A telescopic leg ends in a flat stainless foot plate, square to the leg. Under it, in the leg's middle plane, this part joins the leg to a sled's ski so that the ski cannot roll. From the leg's axis and the plate's underside, a 12 mm pin lies 41.5 mm inboard and 95.4 mm down, and a 13 mm steel sleeve 65.5 mm inboard and 80.9 mm down. Both run square to the middle plane. The ski's block has a 7 mm wide slot for the part, whose floor is 24 mm from the pin's centre. A 42 mm tube, with a butt weld in the leg's middle plane, crosses the slot parallel to the pin and stands above that floor; its centre lies 59.6 mm inboard and 131 mm down, 40 mm from the pin's. The part carries a third of the leg's 1 kN thrust, and 45 N·m between pin and sleeve. It is welded to the plate and lives in sea water; 20 are needed a year.

Pin and sleeve are only 28 mm apart, so the 45 N·m becomes 1.6 kN at each hole. In 4 mm plate the sleeve's hole then bears with 1,600 / (13 × 4) = 31 MPa, which 316 carries easily. The 7 mm slot leaves 3 mm for welding distortion.

The edge on the foot plate is 70 mm long. There the moment is 45 N·m plus 333 N × 41 mm, or 59 N·m, and 59,000 / 3,267 = 18 MPa.

The outline runs from that edge to a 15 mm radius round each hole, which stays 9 mm clear of the slot's floor and 4 mm clear of the tube, less the bead of the tube's weld. The outboard corner is rounded by 40 mm.

The outline is cut by laser. The 12.2 and 13.2 mm holes are drilled only after welding, because weld pull would otherwise move them off the ski's pin and sleeve.

The model, in FreeCAD:

```python
"""Foot tongue, from the foot plate to the ski's pin and sleeve.

The origin lies 2 mm beside the leg's axis at the foot plate's underside, X outboard, Y up the leg. The leg's middle plane is at Z = 2."""

import FreeCAD as App
import Part
from FreeCAD import Vector
from math import acos, degrees

Z = Vector(0, 0, 1)
SLEEVES = {6: (9, 1), 8: (13, 2)}  # diameter and wall of the steel sleeves that take a bolt's preload off a print
LEG_Y = -195
SKI_X = 686
ROLL_Z = 78
FOOT_RISE, FOOT_PIN_D = 40, 12
FOOT_LOCK = Vector(-28, 0, 42)  # a second bolt makes foot and ski one, so that the jack holds the sole flat
ROLL_AT = Vector(SKI_X, LEG_Y, ROLL_Z)
JACK_X, JACK_Z, JACK_LEAN = 464, 645, 27
JACK = App.Placement(Vector(JACK_X, LEG_Y, JACK_Z), App.Rotation(Vector(0, 1, 0), -JACK_LEAN))
FOOT_AT = JACK.inverse().multVec(ROLL_AT + Z * FOOT_RISE)
FOOT_Z = -470
FOOT_T = 5
CHEEK_T = 4
CHEEK_W = 70
CHEEK_R = 15
CHEEK_KNEE = 76


def touch(foot, centre, radius, hand):
    """The point where a line from foot touches the round end about centre."""
    toward = foot - centre
    turn = App.Rotation(Z, -hand * degrees(acos(radius / toward.Length)))
    return centre + turn.multVec(toward.normalize()) * radius


def round_end(start, end, centre, radius):
    """The shorter arc about centre, from start to end."""
    middle = centre + (start + end - centre * 2).normalize() * radius
    return Part.Arc(start, middle, end).toShape()


LOCK_AT = JACK.inverse().multVec(ROLL_AT + FOOT_LOCK)
CHEEK_AT, TONGUE_AT = [Vector(at.x, at.z - FOOT_Z + FOOT_T, 0) for at in (FOOT_AT, LOCK_AT)]

left = Vector(CHEEK_W / 2, 0, 0)
right = Vector(-CHEEK_W / 2, 0, 0)
knee = Vector(CHEEK_W / 2, -CHEEK_KNEE, 0)
across = Z.cross(TONGUE_AT - CHEEK_AT).normalize() * CHEEK_R
chin = CHEEK_AT + across
tongue_chin = TONGUE_AT + across
tongue_touch = touch(right, TONGUE_AT, CHEEK_R, -1)
cheek_touch = touch(knee, CHEEK_AT, CHEEK_R, 1)

outline = Part.Wire([
    Part.makeLine(right, tongue_touch),
    round_end(tongue_touch, tongue_chin, TONGUE_AT, CHEEK_R),
    Part.makeLine(tongue_chin, chin),
    round_end(chin, cheek_touch, CHEEK_AT, CHEEK_R),
    Part.makeLine(cheek_touch, knee),
    Part.makeLine(knee, left),
    Part.makeLine(left, right),
])
tongue = Part.Face(outline).extrude(Z * CHEEK_T)

knee_edges = [e for e in tongue.Edges if (e.CenterOfMass - knee - Z * (CHEEK_T / 2)).Length < 0.01]
tongue = tongue.makeFillet(40, knee_edges)

pin_hole = Part.makeCylinder((FOOT_PIN_D + 0.2) / 2, CHEEK_T, CHEEK_AT)
sleeve_hole = Part.makeCylinder((SLEEVES[8][0] + 0.2) / 2, CHEEK_T, TONGUE_AT)

result = tongue.cut(pin_hole).cut(sleeve_hole)
Part.show(result)
```
